In a robot's wrist, two bevel pinions drive two ring gears at right angles, 47 teeth to 12, module 2. The rings have straight stub teeth with a shift of −0.3, because the shop can't generate curved ones. Distances run back from the point where the axes cross. Two tapered roller bearings, 15 x 35 x 11.75 mm, lie at 55 to 66.75 and 116.25 to 128 mm, with a picked shim of about 0.5 mm ahead of the first. An M15x1 nut, 8 mm wide, follows behind the second and preloads both. A gear with a 13 mm bore, 25 mm long, is pressed on at 136.5 to 161.5 mm, with a 5 x 5 x 20 mm key. Peak torque is 33 N m, reversing, in grease. With two in each wrist, 3,000 are needed a year.

With only 12 teeth the pinion is too small to bore for a shaft, so teeth and shaft are one piece of 16MnCr5. At 33 N m the teeth carry 3.1 kN at their mean radius of 10.5 mm. Over a face of about 12 mm that is 150 MPa before the tooth form is allowed for, which calls for case hardening. A shift of +0.3 thickens the small teeth at their roots.

Behind the head, a 20 mm collar bears on the shim. Its thickness moves the pinion's cone onto the crossing point. The shaft is 15 mm for both bearings and the nut, then 13 mm for the gear, so everything goes on from behind. Torsion in the 13 mm end is 77 MPa before the keyseat is counted.

The blank is turned from bar. The twelve straight tooth gaps are then milled in one clamping on a dividing head, and the bearing and gear seats are ground after hardening.

The model, in CadQuery:

```python
"""Bevel pinion."""

import math
import cadquery as cq

PRESS = 0.04
SHIM = 0.5  # nominal; picked at assembly to bring the pinion's cone onto the apex
LEAD_IN = 0.5
PRESSURE_ANGLE = 20
BEVEL_PLAY = 0.04
STUB_ADDENDUM, STUB_DEDENDUM = 0.8, 1.0
KEY_WIDTH, KEY_HEIGHT, KEY_LENGTH, KEY_DEPTH = 5, 5, 20, 3
MODULE, TEETH, MATE, SHIFT = 2, 12, 47, 0.3
PINION_HEAD = [(14.1, -47.5), (14.1, -46.4), (10.6, -35)]  # (r, z)
INPUT_KEY_AT = -149
CARTRIDGE_NOSE = -55
INPUT_DIAMETER = 13
INPUT_RADIUS = (INPUT_DIAMETER + PRESS / 2) / 2
SHOULDER = CARTRIDGE_NOSE + SHIM


def flank(pitch, root, tip):
    """Points up one side of the tooth gap that lies on the x axis: the root, then nine on the involute."""
    angle = math.radians(PRESSURE_ANGLE)
    base = pitch * math.cos(angle)
    half_gap = (MODULE * (math.pi / 2 - 2 * SHIFT * math.tan(angle)) + BEVEL_PLAY / 2) / (2 * pitch)
    start, points = max(base, root), []
    for r in (root, *(start + (tip - start) * (k / 8) ** 2 for k in range(9))):
        roll = math.acos(min(1, base / r))
        turn = half_gap + math.tan(roll) - roll - math.tan(angle) + angle
        points.append((r * math.cos(turn), r * math.sin(turn)))
    return points


def bevel_gap():
    """The tooth gap on x, tapering towards the apex at the origin."""
    cone = math.atan2(TEETH, MATE)
    r = MODULE * TEETH / 2
    back = r / math.cos(cone)
    outward = cq.Vector(math.cos(cone), 0, math.sin(cone))
    normal = cq.Vector(-math.sin(cone), 0, math.cos(cone))
    centre = cq.Vector(r, 0, -r / math.tan(cone)) - outward * back
    root = back - MODULE * (STUB_DEDENDUM - SHIFT)
    tip = back + MODULE * (STUB_ADDENDUM + SHIFT + 0.35)
    points = flank(back, root, tip)

    sections = []
    for part in (0.6, 1.08):
        upper = [(x * part, y * part) for x, y in points]
        lower = [(x, -y) for x, y in upper]
        sections.append(
            cq.Workplane(cq.Plane(centre * part, outward, normal))
            .moveTo(*upper[0])
            .lineTo(*upper[1])
            .spline(upper[2:], includeCurrent=True)
            .lineTo(*lower[-1])
            .spline(lower[-2:0:-1], includeCurrent=True)
            .lineTo(*lower[0])
            .close()
            .val()
        )
    return cq.Workplane(obj=cq.Solid.makeLoft(sections, True))


# The turned blank, with a lead-in chamfer on each square edge
pinion = (
    cq.Workplane("XZ")
    .polyline([
        (0, -161.5),
        (INPUT_RADIUS - LEAD_IN, -161.5),
        (INPUT_RADIUS, -161.5 + LEAD_IN),
        (INPUT_RADIUS, -136.5),
        (7.5, -136.5),
        (7.5, SHOULDER),
        (10 - LEAD_IN, SHOULDER),
        (10, SHOULDER + LEAD_IN),
        (10, -47.5),
        *PINION_HEAD,
        (0, -35),
    ])
    .close()
    .revolve(360, (0, 0, 0), (0, 1, 0))
)

# Keyseat
keyseat = (
    cq.Workplane("YZ", origin=(INPUT_DIAMETER / 2 - KEY_DEPTH, 0, INPUT_KEY_AT))
    .slot2D(KEY_LENGTH, KEY_WIDTH, 90)
    .extrude(KEY_HEIGHT)
)
pinion = pinion.cut(keyseat)

# Straight stub teeth
gap = bevel_gap()
for k in range(TEETH):
    pinion = pinion.cut(gap.rotate((0, 0, 0), (0, 0, 1), 360 * (k + 0.5) / TEETH))

result = pinion
```
